Where the cables loop over from yoke to suction frame, they need one firm point level with the tilt axis, so that their movement doesn't reach the connections. Design the post for it, 12 a year.

The nearest structure is a cross rail 185 mm below the axis. It has two M6 threads, one above the other, 173 and 197 mm below the axis, on small round pads that stand 6 mm off the rail. The cable clamp sits on the post's rear face, centred on the axis. Its foot is 50 mm wide and 66 mm high, with M6 screws 24 mm above and below the centre. Allow for a pull of 100 N in any direction. The post must be removable.

The clamp sits straight above the rail's threads, so a plain upright strip is all it takes. It is laser-cut from 9.5 mm mild steel, 28 mm wide and 250 mm long. The clamp's foot overhangs it by 11 mm each side, but both screws lie on the strip's centreline.

The worst pull is square to the strip, with 173 mm of lever to the upper fixing screw. There the section is weakened by a 6.6 mm hole: (28 - 6.6) x 9.5² / 6 = 322 mm³, so 100 N gives 54 MPa. That is under a quarter of the steel's yield.

The thickness also lets the clamp's two M6 holes be tapped in the post itself, with no nuts in the gap behind it. The strip ends 38 mm above the axis, just past the clamp's foot. The corners are rounded to 6 mm, as cables swing past them.

The part in build123d (millimetres):

```python
"""Hose post, drawn lying on its front face: y points up from the level of the tilt axis, z to the rear."""

import math
from collections import namedtuple
from build123d import *

Z = Vector(0, 0, 1)
UP = (Align.CENTER, Align.CENTER, Align.MIN)
BOTH = (-1, 1)
Holes = namedtuple("Holes", "kind d spots depth along pitch")
Holder = namedtuple("Holder", "bore length width height ears foot")
COARSE = {3: 0.5, 4: 0.7, 5: 0.8, 6: 1, 8: 1.25, 10: 1.5, 12: 1.75, 14: 2, 16: 2}
CLEAR = {3: 3.4, 4: 4.5, 5: 5.5, 6: 6.6, 8: 9, 10: 11, 12: 13.5, 16: 17.5}
SUNK_HEAD = 13.44  # ISO 10642 M6
DRILL_POINT = math.tan(math.radians(31))


def holes(kind, d, spots, depth, along=-Z, pitch=None):
    """kind: through, sunk (through and countersunk), blind, flat (a counterbore), reamed, tapped or tapped blind."""
    return Holes(kind, d, [tuple(p) for p in spots], depth, tuple(along), pitch or COARSE.get(d))


T10 = 9.53
SMALL_HOLDER = Holder(17, 50, 30, 44, 24, 8)
UPPER_RAIL_Z = -185
HOSE_POST_SCREWS = (UPPER_RAIL_Z - 12, UPPER_RAIL_Z + 12)
HOSE_POST_HOLES = [holes("tapped", 6, [(0, s * SMALL_HOLDER.ears, T10) for s in BOTH], T10), holes("through", CLEAR[6], [(0, z, T10) for z in HOSE_POST_SCREWS], T10)]


def tap_drill(row):
    """Diameter and depth of the core hole of a blind thread."""
    return round(row.d - row.pitch + 0.001, 1), row.depth + 3 * row.pitch


def drill(*rows):
    for row in rows:
        mouths = [Plane(spot, z_dir=row.along) for spot in row.spots]
        with Locations(*mouths):
            Cylinder(row.d / 2, row.depth, align=UP, mode=Mode.SUBTRACT)
            if row.kind == "sunk":
                Cone(SUNK_HEAD / 2, 0, SUNK_HEAD / 2, align=UP, mode=Mode.SUBTRACT)
            if row.kind in ("blind", "reamed", "tapped blind"):
                d, depth = tap_drill(row) if row.kind == "tapped blind" else (row.d, row.depth)
                Cylinder(d / 2, depth, align=UP, mode=Mode.SUBTRACT)
                with Locations((0, 0, depth)):
                    Cone(d / 2, 0, d / 2 * DRILL_POINT, align=UP, mode=Mode.SUBTRACT)


def block(w, h, start, end, radius=0, centre=(0, 0), mode=Mode.ADD, plane=Plane.XY):
    with BuildSketch() as section, Locations(centre):
        RectangleRounded(w, h, radius) if radius else Rectangle(w, h)
    extrude(plane.offset(start) * section.sketch, end - start, mode=mode)


with BuildPart() as post:
    block(28, 250, 0, T10, 6, (0, -87))
    drill(*HOSE_POST_HOLES)

result = post.part
```
